Design one idler gear that serves all six places in a toy's gear row; we'll use 1.2 million a year and fit them by hand, so there should be no wrong way round.

The case gives each idler a pair of bores, 2.52 mm, in two ribs. The ribs are 1.0 mm thick and 3.2 mm apart where the case parts, and each face has 0.6° of draft that narrows the gap away from there. Two of the idlers have their axes on the parting and four 2.1 mm above it. The bores open on one side so that the idler drops in sideways before the case is closed. Outside the ribs there is only 0.15 mm more at each end.

It meshes on both sides with gears of 11 teeth, module 0.5, 20°, shift +0.35 and 2.8 mm face, at 5.8 mm centres and equal speed, up to 440 rpm in grease. If a child shoves the toy along under a heavy hand, each mesh pushes with 31 N, and both push roughly the same way.

Since the bores open sideways, the gear can bring its own shaft: I mould it in one piece with two journals, and six steel pins disappear. Acetal slides well in grease and is strong enough for the teeth.

The journals are 2.4 mm across and 1.0 long. The two meshes add up to about 60 N, so each carries 30 N about 0.55 mm from its root, some 12 MPa in bending. The tooth is the weaker place: 31 N on a 2.8 mm face gives about 63 MPa, close to acetal's limit.

Bosses 3.4 mm across stand 0.1 proud of each side, so the ribs touch a small smooth ring and never the teeth. At the parting that leaves 0.2 mm of float. The rings of the raised idlers reach 3.8 mm above it, where the draft takes 0.04 mm from each side, so those four keep 0.12 mm and the two low ones 0.16 mm: still free to turn. The part is 5.0 mm long and works either way round. The gate hides in a well in the end of one journal.

The model, in CadQuery:

```python
"""Idler. One piece with its journals and thrust bosses; it goes in either way round."""

from math import acos, cos, pi, radians, sin, tan
import cadquery as cq

GATE_WELL = 0.4  # a pin gate's pip stays below a running face
PRESSURE, BACKLASH, SHIFT = 20.0, 0.08, 0.35
TRAIN_MODULE = 0.5
TRAIN_TEETH = 11
TRAIN_FACE = 2.8
JOURNAL_D = 2.4
JOURNAL_L = 1.0
THRUST_BOSS_D = 3.4
IDLER_BOSS = 0.1


def slope(angle):
    return tan(radians(angle))


def gate_well(face, d):
    """The well for a pin gate, on the axis in a face that looks down."""
    top = face + GATE_WELL
    return (
        cq.Workplane("XZ")
        .polyline([(0, top), (d / 2, top), (d / 2 + GATE_WELL * slope(30), face), (0, face)])
        .close()
        .revolve(360, (0, 0), (0, 1))
    )


def involute(angle):
    return tan(angle) - angle


def half_tooth(teeth, shift, r, module):
    """Half the angle that a tooth spans at radius r."""
    pitch_r, pressure = module * teeth / 2, radians(PRESSURE)
    thickness = module * (pi / 2 + 2 * shift * tan(pressure)) - BACKLASH / 2
    return thickness / (2 * pitch_r) + involute(pressure) - involute(acos(min(pitch_r * cos(pressure) / r, 1)))


def spur(teeth, shift, module):
    """The outline of a spur gear with one tooth along X and round roots. Tips of small pinions are cut back to leave a land."""
    pitch_r, addendum = module * teeth / 2, 0.8 if teeth <= 10 else 0.95 if teeth <= 12 else 1
    root, tip = pitch_r + module * (shift - 1.25), pitch_r + module * (shift + addendum)
    toe = root + 0.25 * module
    foot = max(pitch_r * cos(radians(PRESSURE)), toe)
    middle = (foot + tip) / 2

    def flank(r, hand, tooth):
        angle = 2 * pi * tooth / teeth + hand * half_tooth(teeth, shift, r, module)
        return r * cos(angle), r * sin(angle)

    outline = cq.Workplane("XY").moveTo(*flank(toe, -1, 0))
    for k in range(teeth):
        if foot > toe:
            outline = outline.lineTo(*flank(foot, -1, k))
        outline = (
            outline.threePointArc(flank(middle, -1, k), flank(tip, -1, k))
            .lineTo(*flank(tip, 1, k))
            .threePointArc(flank(middle, 1, k), flank(foot, 1, k))
        )
        if foot > toe:
            outline = outline.lineTo(*flank(toe, 1, k))
        outline = outline.threePointArc(flank(root, 0, k + 0.5), flank(toe, -1, (k + 1) % teeth))
    return outline.close()


end = IDLER_BOSS + JOURNAL_L
thrust_bosses = (
    cq.Workplane("XY")
    .workplane(offset=-IDLER_BOSS)
    .circle(THRUST_BOSS_D / 2)
    .extrude(TRAIN_FACE + 2 * IDLER_BOSS)
)
journals = (
    cq.Workplane("XY")
    .workplane(offset=-end)
    .circle(JOURNAL_D / 2)
    .extrude(TRAIN_FACE + 2 * end)
    .faces("<Z or >Z")
    .edges()
    .chamfer(0.1)
)
gear = (
    spur(TRAIN_TEETH, SHIFT, TRAIN_MODULE)
    .extrude(TRAIN_FACE)
    .union(thrust_bosses)
    .union(journals)
    .cut(gate_well(-end, JOURNAL_D / 2))
)

result = gear
```
